Bottom plate of a six-axis laboratory positioner; 80 a year. Datum: centre of the underside, z up, mm.
- Three slide beds, 30 radially x 17, at radius 38 and 90, 210, 330°; undersides at z 3.7. M2 screws from below at (±13, ±6.65) from each bed's middle (outward, across).
- In those frames, a 1.5 key must reach the bed at (1.5, -0.6) and (4.6, 1.5). A flat, flexing lead drops at (8, -14.5).
- Round leads leave the beds' inner ends. All six exit toward +x in a 9.6 sleeve at y 1, z 6.9, clamped by M2 from below at (49, -6.8), (49, 8.8).
- Bench: M6 on a 25 grid.
- M4 at (±15, -30), (±22.5, -43).
- Accessory seat 34 wide, from y -38 forward; M2 at (±12.5, -45), (±12.5, -50.5), (±7.5, -52).
- Lead cover at z 7: M2 at (±10, -13.7), (14, 25), (36, 10).
- Earth: a ring lug on M2 at (30, 9), under the cover, with a toothed washer that bites through the plate's anodising. Its lead, 1 thick, leaves by the same sleeve.
- Centre open, 20. Outside 125 at most.
- 5 N down, 2.5 N sideways.

The load is small; position and room for leads decide this plate. I mill it from 6061-T6 and cut all seats, pockets and channels from the top in one holding, so the three beds stand true to each other.

It is 7 thick, so the beds sink 3.3 into pockets. Each bed is pushed against one long wall, which gives its direction; the opposite side has 0.19 of play and each end 0.1. At 110 across, about 0.9 of wall remains outside the pockets' corner reliefs.

Lead channels go down to z 1.8. That leaves 1.9 of height under the beds and a 1.8 floor. The wells for the flexing leads are 9.5 wide, with rims rounded R1 against chafing.

Three M6 counterbores at (0, -25) and (±25, 25) fit the grid and leave 2.5 under the heads. Key holes of 3.4 and 2.2 pass the 1.5 key. The centre opening is 25.

CAD program (CadQuery, mm):

```python
"""Base plate."""

import math
import cadquery as cq

CLEARANCE = {1.6: 1.8, 2: 2.2, 3: 3.4, 6: 6.6}
EDGE = 0.3  # edge breaks and lead-ins
BASE_D, BASE_H, OPENING_D = 110, 7, 25
MOUNT_HOLES = [(0, -25), (25, 25), (-25, 25)]  # M6 on a 25 mm breadboard grid
MOUNT_BORE_D, MOUNT_BORE_DEPTH = 11, 4.5
POST_HOLES = [(side * x, y) for x, y in ((15, -30), (22.5, -43)) for side in (-1, 1)]  # M4, for tool posts
POST_SINK_D = 4.8
SEAT_W, SEAT_Y, SEAT_DEPTH, SEAT_CORNER = 34, -38, 0.7, 1.6  # front seat for an accessory slide
TROUGH_W, TROUGH_DEPTH, TROUGH_RELIEF_INSET = 5, 2.5, 1.1
SEAT_HOLES = [(side * x, y) for x, y in ((12.5, -45), (12.5, -50.5), (7.5, -52)) for side in (-1, 1)]  # M2
WELL_AT, WELL_D, WELL_RIM_R = (46, -14.5), 9.5, 1  # takes the flat lead down, beside each bed
CHANNEL_FLOOR, CHANNEL_W, TRUNK_W = 1.8, 3.4, 6.4  # lead channels
RING_R, RING_W, RING_ANGLES = 16.5, 5.4, (-15, 180)
NOOK_D, NOOK_INSET = 1.6, 0.3  # reliefs at the corners of the radial beds' pockets
BED_PLAY, POCKET_SHIFT = 0.1, 0.09  # a bed is pushed against the -y wall of its pocket, where 0.01 is left for the anodising
FIX_BORE_D, FIX_BORE_DEPTH = 4.2, 2.1
EARTH_AT, EARTH_ANGLE, EARTH_FLOOR, EARTH_POCKET_D, EARTH_SLOT_L = (30, 9), -35, 2.8, 6.5, 10  # under the lead cover
COVER_SCREWS = [(-10, -13.7), (10, -13.7), (14, 25), (36, 10)]
SLEEVE_X = 44
SLEEVE_Y = 1
SLEEVE_BED_D, SLEEVE_BED_X, SLEEVE_BED_Z = 10, 46, 7.1
CLAMP_X = 49
CLAMP_SCREW_Y = 7.8
SLIDE_L, SLIDE_W, BED_H, CARRIAGE_H, WING_GAP = 30, 17, 4, 3, 0.3
RAIL_HOLE_Y = 1.85
OUTER_HOLE_Y = SLIDE_W / 2 - RAIL_HOLE_Y
TOWER_ANGLES = (90, 210, 330)  # a tower is a radial bed with the slides that stand on it
RADIAL_R, TANGENT_R = 38, 44.5
CROSS_H = CARRIAGE_H + BED_H
BLOCK_H = CROSS_H + WING_GAP  # height of a radial bed
BED_SINK = BLOCK_H - BED_H  # the radial bed stands so deep in the base
FIX_X = 13
DRIVE_Y = -0.6
PAD_X = 1.5
KEY_WAY_D = 2.2
KEY_RUN = -2.5
LEAD_END_X = -11
LEAD_Y = -2.2
LEAD_BEND = 5.5
RING_LANES, TRUNK_LANES, FEED_BEND, ENTRY_R = (17.7, 15.4), (1.9, 0, -1.9), 3, 21.5
FEED_Y, FEED_SWAY_R = -5.2, 7.5  # under a radial bed the flat lead keeps clear of the key's holes
FIX_HOLES = [(x * FIX_X, y * OUTER_HOLE_Y) for x in (-1, 1) for y in (-1, 1)]
PRELOAD_HOLE = (PAD_X, DRIVE_Y)
TONGUE_Y = TANGENT_R - RADIAL_R
RAIL_KEY_HOLE = (TONGUE_Y - DRIVE_Y, PAD_X)
BED_KEY_HOLE = (RAIL_KEY_HOLE[0] + KEY_RUN, PAD_X)
NOOKS = [(x * (SLIDE_L / 2 - NOOK_INSET), y * (SLIDE_W / 2 - NOOK_INSET)) for x in (-1, 1) for y in (-1, 1)]
CLAMP_SCREWS = [(CLAMP_X, SLEEVE_Y + side * CLAMP_SCREW_Y) for side in (-1, 1)]


def turned(point, angle):
    """A point in plan, turned about the middle."""
    (x, y), a = point, math.radians(angle)
    return x * math.cos(a) - y * math.sin(a), x * math.sin(a) + y * math.cos(a)


TOWER_SCREWS = [turned((RADIAL_R + x, y), angle) for angle in TOWER_ANGLES for x, y in FIX_HOLES]
TOWER_NOOKS = [turned((RADIAL_R + x, y), angle) for angle in TOWER_ANGLES for x, y in NOOKS]
PRELOAD_WAYS, KEY_WAYS = ([turned((RADIAL_R + x, y), angle) for angle in TOWER_ANGLES] for x, y in (PRELOAD_HOLE, BED_KEY_HOLE))
WELLS = [turned(WELL_AT, angle) for angle in TOWER_ANGLES]


def lead_way(way, tower):
    """From under the inner end of a tower's radial slide, round the opening and out to the trunk."""
    angle, lane = TOWER_ANGLES[tower], SLEEVE_Y + TRUNK_LANES[tower]
    if tower == 2:  # next to the trunk: one bend
        x, y = turned((ENTRY_R, LEAD_Y), angle)
        r = (lane - y) / (1 + math.cos(math.radians(angle)))
        return way.lineTo(x, y).tangentArcPoint((x - r * math.sin(math.radians(angle)), lane), relative=False)
    ring = RING_LANES[tower]
    lead_in = math.asin((LEAD_BEND - LEAD_Y) / (ring + LEAD_BEND))
    lead_out = math.asin((LEAD_BEND + lane) / (ring + LEAD_BEND))
    return (
        way.lineTo(*turned(((ring + LEAD_BEND) * math.cos(lead_in), LEAD_Y), angle))
        .tangentArcPoint(turned((ring, 0), angle - math.degrees(lead_in)), relative=False)
        .tangentArcPoint(turned((ring, 0), math.degrees(lead_out)), relative=False)
        .tangentArcPoint(((ring + LEAD_BEND) * math.cos(lead_out), lane), relative=False)
    )


def feed_way(tower):
    """From a tower's well, under its radial slide, to the start of its lead way."""
    angle, sway = TOWER_ANGLES[tower], math.acos(1 - (LEAD_Y - FEED_Y) / 2 / FEED_SWAY_R)
    end_x, sway_l = RADIAL_R + LEAD_END_X, FEED_SWAY_R * math.sin(sway)
    return (
        cq.Workplane("XY", origin=(0, 0, CHANNEL_FLOOR))
        .moveTo(*WELLS[tower])
        .lineTo(*turned((WELL_AT[0], FEED_Y - FEED_BEND), angle))
        .tangentArcPoint(turned((WELL_AT[0] - FEED_BEND, FEED_Y), angle), relative=False)
        .lineTo(*turned((end_x + 2 * sway_l, FEED_Y), angle))
        .tangentArcPoint(turned((end_x + sway_l, (FEED_Y + LEAD_Y) / 2), angle), relative=False)
        .tangentArcPoint(turned((end_x, LEAD_Y), angle), relative=False)
    )


# lead channels: ring, trunk and a way from each well
channels = (
    cq.Workplane("XY", origin=(0, 0, CHANNEL_FLOOR))
    .moveTo(*turned((RING_R, 0), RING_ANGLES[0]))
    .threePointArc(turned((RING_R, 0), sum(RING_ANGLES) / 2), turned((RING_R, 0), RING_ANGLES[1]))
    .offset2D(RING_W / 2)
    .extrude(BASE_H)
    .moveTo((RING_R + 1 + SLEEVE_X) / 2, SLEEVE_Y)
    .slot2D(SLEEVE_X - RING_R - 1 + TRUNK_W, TRUNK_W)
    .extrude(BASE_H)
)
for tower in range(len(TOWER_ANGLES)):
    channels = channels.union(lead_way(feed_way(tower), tower).offset2D(CHANNEL_W / 2).extrude(BASE_H))

earth_pocket = (
    cq.Workplane("XY")
    .circle(EARTH_POCKET_D / 2)
    .extrude(BASE_H)
    .moveTo(EARTH_SLOT_L / 2, 0)
    .slot2D(EARTH_SLOT_L + CHANNEL_W, CHANNEL_W)
    .extrude(BASE_H)
    .rotate((0, 0, 0), (0, 0, 1), EARTH_ANGLE)
    .translate((*EARTH_AT, EARTH_FLOOR))
)

seat = cq.Sketch().rect(SEAT_W, BASE_D / 4).vertices().fillet(SEAT_CORNER).reset()
trough = cq.Sketch().rect(SEAT_W, TROUGH_W).vertices().fillet(SEAT_CORNER).reset()
sleeve_bed = cq.Workplane("YZ", origin=(SLEEVE_BED_X, SLEEVE_Y, SLEEVE_BED_Z))
fix_bores = cq.Workplane("XY").pushPoints(TOWER_SCREWS + CLAMP_SCREWS).circle(FIX_BORE_D / 2).extrude(FIX_BORE_DEPTH)

# drawn on the top face
base = (
    cq.Workplane("XY", origin=(0, 0, BASE_H))
    .circle(BASE_D / 2)
    .circle(OPENING_D / 2)
    .extrude(-BASE_H)
    .edges("%CIRCLE")
    .chamfer(EDGE)
    .pushPoints(WELLS)
    .circle(WELL_D / 2)
    .cutBlind(CHANNEL_FLOOR - BASE_H)
    .faces(">Z")
    .edges(cq.selectors.RadiusNthSelector(0))
    .fillet(WELL_RIM_R)
    # front seat
    .pushPoints([(0, SEAT_Y - BASE_D / 8)])
    .placeSketch(seat)
    .cutBlind(-SEAT_DEPTH)
    .pushPoints([(0, SEAT_Y - TROUGH_W / 2)])
    .placeSketch(trough)
    .cutBlind(-TROUGH_DEPTH)
    .pushPoints([(side * (SEAT_W / 2 - TROUGH_RELIEF_INSET), SEAT_Y - TROUGH_RELIEF_INSET) for side in (-1, 1)])
    .circle(SEAT_CORNER)
    .cutBlind(-TROUGH_DEPTH)
    # pockets for the radial beds
    .pushPoints([
        cq.Location(cq.Vector(*turned((RADIAL_R, POCKET_SHIFT), angle)), cq.Vector(0, 0, 1), angle)
        for angle in TOWER_ANGLES
    ])
    .rect(SLIDE_L + 2 * BED_PLAY, SLIDE_W + 2 * BED_PLAY)
    .cutBlind(-BED_SINK)
    .pushPoints(TOWER_NOOKS)
    .circle(NOOK_D / 2)
    .cutBlind(-BED_SINK)
    .cut(channels)
    .cut(earth_pocket)
    .cut(sleeve_bed.sphere(SLEEVE_BED_D / 2))
    .cut(sleeve_bed.circle(SLEEVE_BED_D / 2).extrude(BASE_D / 4))
    .pushPoints(MOUNT_HOLES)
    .cboreHole(CLEARANCE[6], MOUNT_BORE_D, MOUNT_BORE_DEPTH)
    .pushPoints(POST_HOLES)
    .cskHole(4, POST_SINK_D, 90)
    .pushPoints([*SEAT_HOLES, *COVER_SCREWS, EARTH_AT])
    .hole(2)
    .pushPoints(PRELOAD_WAYS)
    .hole(CLEARANCE[3])
    .pushPoints(KEY_WAYS)
    .hole(KEY_WAY_D)
    .cut(fix_bores)
    .pushPoints(TOWER_SCREWS + CLAMP_SCREWS)
    .hole(CLEARANCE[2])
)

result = base
```
